A drone's propeller motor has a fixed base and a bell that turns round it. The shaft carries the bell in the base's bearings and centres the propeller. Heights are from the base's underside.

- Two bearings, 4 x 9 x 4 mm, at 2 to 6 and 17 to 21 mm; their inner rings are 5.6 mm across. The shaft must slide into them by hand.
- A 0.5 mm shim lies under the lower bearing. A wave washer above the upper one works in a 0.5 mm gap and pushes with 5 N.
- The aluminium bell has a 4 H7 bore from 22.5 to 28.5 mm.
- Above it come the propeller, 8 mm thick with a 4.1 mm bore, and a 3 mm cap with the same bore.
- There is 1.5 mm of room below the base.
- Thrust pulls the bell up with 20.6 N. Fast pitching bends the shaft with about 0.5 N m.
- The motor must open for new bearings. 80 a year.

The bearings set the diameter: 4 mm. Bending then gives 500 / 6.25 = 80 MPa, easy for hardened 420 stainless, which also resists wear at the bearing seats. The shaft is turned soft, hardened, then ground on its three fits.

The journal is 3.994 mm, so it slides into the bearings. The seat for the bell is 4.025 mm, at least 13 µm larger than the bore, and over 6 mm that holds about 1 kN against 20.6 N of thrust. A 5.6 mm collar, 1 mm thick, stops the pressing at the right depth and gives the wave washer its face; it is no wider than the bearing's inner ring, so it stays off the outer one.

Thrust leaves through a clip under the shim, in a groove 3.2 mm across and 0.65 mm wide. The groove lies outside both bearings, where the shaft isn't bent. Above the bell the shaft returns to 3.994 mm and runs up to 38.5 mm, through the propeller and 2 mm into its cap.

The part in CadQuery (millimetres):

```python
"""Motor shaft."""

import cadquery as cq

MOTOR_H = 28.5
BOSS_TOP = 21
BEARING_W = 4
JOURNAL_D = 3.994
BEARING_Z = (2, BOSS_TOP - BEARING_W)
SHIM_T = 0.5
GROOVE_D = 3.2
GROOVE_W = 0.65
SHIM_Z = BEARING_Z[0] - SHIM_T
WAVE_GAP = 0.5
SHAFT_COLLAR_D, SHAFT_COLLAR_T = 5.6, 1
BELL_WEB_Z = BOSS_TOP + WAVE_GAP + SHAFT_COLLAR_T
SHAFT_Z0, SHAFT_Z1, SHAFT_PRESS_D = -0.5, 38.5, 4.025  # pressed into the bell's 4 H7 up to its collar
LEAD_IN = 0.3


def half_section(points):
    """The sketch that a round piece is revolved from: (diameter, z) corners."""
    return cq.Workplane("XZ").polyline([(d / 2, z) for d, z in points]).close()


d, groove, collar, c = JOURNAL_D, SHIM_Z, BELL_WEB_Z - SHAFT_COLLAR_T, LEAD_IN
result = half_section([
    (0, SHAFT_Z0), (d - 2 * c, SHAFT_Z0), (d, SHAFT_Z0 + c),
    (d, groove - GROOVE_W), (GROOVE_D, groove - GROOVE_W), (GROOVE_D, groove), (d, groove),
    (d, collar), (SHAFT_COLLAR_D, collar), (SHAFT_COLLAR_D, BELL_WEB_Z), (SHAFT_PRESS_D, BELL_WEB_Z),
    (SHAFT_PRESS_D, MOTOR_H), (d, MOTOR_H),
    (d, SHAFT_Z1 - c), (d - 2 * c, SHAFT_Z1), (0, SHAFT_Z1),
]).revolve(360, (0, 0), (0, 1))
```
